- Drives a gripper's wedge up and down by air, with a 19 mm stroke. Datum: cylinder axis and the piston's underside at the bottom stop.
- Cylinder: oval 83 × 60, roof at 36.5.
- From the roof hangs a round boss, 32 in diameter, its end at 26.5. It must stop the piston at full stroke.
- Bottom: the cover's recess, oval 77 × 54, with a 1.5 corner radius; its rim rises to 8.7.
- Rod: tenon 18.5 across with flats at 15, 2 long, end face at 5.7, M8 thread inside. The joint must not turn. An O-ring, 9 × 1.5, lies in the end face and shuts the way along the screw; it seals on the floor of the piston's seat.
- Seal: quad ring, 3.53 section.
- Magnetic switches stand outside the front wall, centred 33.8 from the axis; they need a 5 × 5 magnet nearby.
- Up to 8 bar on either side, 3,370 N; greased bore. 1,500 per year.

Height is scarce, because the boss needs the space above the piston's middle. So the piston is 16 mm high at its rim but hollowed, 60 × 38 mm, down to a 7.5 mm web. The boss enters the hollow and meets the web after exactly 19 mm.

An oval cannot be turned, so it is milled from 6061-T6 flat bar in two set-ups and anodised. It clears the cylinder by 0.2 mm all round and leaves sealing to the quad ring, whose groove floor lies 3.1 mm from the wall.

Below the rim a skirt of 75 × 52 mm dips into the cover's recess, with a 1 mm chamfer to clear its rounded corner. The seat for the rod has two flats, so tightening the countersunk M8 screw cannot twist the oval against the wall.

Two magnet pockets, front and back, let the piston go in either way round.

CAD program (OpenSCAD, mm):

```openscad
// Piston.

$fn = 180;

PISTON_STROKE = 19;
NOTCH_H = 7;
LEAD_IN = 0.5;
EDGE = 0.3;
BORE_L = 83;
BORE_W = 60;
ROD_D = 20;
BOSS_Z = 30;
COVER_Z = 0.2;
COVER_T = NOTCH_H - COVER_Z;
RECESS_DEPTH = 3.5;
PISTON_H = 16;
PISTON_PLAY = 0.2;
PISTON_Z = COVER_Z + COVER_T - RECESS_DEPTH;  // its underside at the bottom stop; this, BOSS_Z and COVER_Z count from the gripper's robot face, 3.5 below the piston's own zero
SKIRT_H = 9;  // dips into the cover's spigot, clear of its round corner
SKIRT_STEP = 4;
SKIRT_CHAMFER = 1;
QUAD_DEPTH = 3.1;
QUAD_W = 4.2;
QUAD_Z = 12.5;
HOLLOW_L = 60;
HOLLOW_W = 38;
WEB_T = BOSS_Z - PISTON_STROKE - PISTON_Z;
ROD_SEAT = 1.8;
ROD_SEAT_R = 2;
PISTON_SCREW = 8;
PISTON_HOLE = 8.4;
HEAD_SUNK = 0.2;
PISTON_SINK = 2.24 * PISTON_SCREW + 2 * HEAD_SUNK;  // ISO 10642
MAGNET_H = 5;
MAGNET_POCKET = 5.1;
MAGNET_Y = 23;
MAGNETS = [[0, -MAGNET_Y], [0, MAGNET_Y]];  // one faces the switches, whichever way round the piston goes in
TENON_D = 18.5;
TENON_FLATS = 15;
TENON_PLAY = 0.08;
eps = 0.01;

// A slot by its overall length and width
module slot(l, w) {
    hull()
        for (x = [-1, 1])
            translate([x * (l - w) / 2, 0])
                circle(d = w);
}

// A slot-shaped block with its top edge chamfered
module chamfered_slot(l, w, h, c) {
    hull() {
        linear_extrude(h - c)
            slot(l, w);
        linear_extrude(h)
            slot(l - 2 * c, w - 2 * c);
    }
}

// A hole down from z = 0 with a lead-in
module bore(d, depth, lead = LEAD_IN) {
    translate([0, 0, -depth])
        cylinder(h = depth + eps, d = d);
    translate([0, 0, -lead])
        cylinder(h = lead + eps, r1 = d / 2, r2 = d / 2 + lead + eps);
}

// A countersunk hole up from z = 0, 90 degrees
module countersunk_hole(d, sink, depth) {
    translate([0, 0, -eps])
        cylinder(h = depth + 2 * eps, d = d);
    translate([0, 0, -eps])
        cylinder(h = sink / 2 + eps, r1 = sink / 2 + eps, r2 = 0);
}

module tenon_seat() {
    intersection() {
        circle(d = TENON_D + TENON_PLAY);
        square([ROD_D, TENON_FLATS - 2 * ROD_SEAT_R], center = true);
    }
    offset(r = ROD_SEAT_R)
        square(TENON_FLATS + TENON_PLAY - 2 * ROD_SEAT_R, center = true);
}

difference() {
    union() {
        translate([0, 0, SKIRT_H])
            chamfered_slot(BORE_L - 2 * PISTON_PLAY, BORE_W - 2 * PISTON_PLAY,
                           PISTON_H - SKIRT_H, LEAD_IN);
        translate([0, 0, SKIRT_H + eps])
            mirror([0, 0, 1])
                chamfered_slot(BORE_L - 2 * SKIRT_STEP, BORE_W - 2 * SKIRT_STEP,
                               SKIRT_H + eps, SKIRT_CHAMFER);
    }

    // Groove for the quad ring
    translate([0, 0, QUAD_Z - QUAD_W / 2])
        linear_extrude(QUAD_W)
            difference() {
                slot(BORE_L, BORE_W);
                slot(BORE_L - 2 * QUAD_DEPTH, BORE_W - 2 * QUAD_DEPTH);
            }

    // Hollow for the rod boss, the tenon's seat with relieved corners, the screw's countersink and the magnets' pockets
    translate([0, 0, WEB_T])
        linear_extrude(PISTON_H)
            slot(HOLLOW_L, HOLLOW_W);
    translate([0, 0, WEB_T - ROD_SEAT])
        linear_extrude(ROD_SEAT + eps)
            tenon_seat();
    countersunk_hole(PISTON_HOLE, PISTON_SINK, WEB_T);
    for (p = MAGNETS)
        translate([p[0], p[1], PISTON_H])
            bore(MAGNET_POCKET, MAGNET_H, lead = EDGE);
}
```
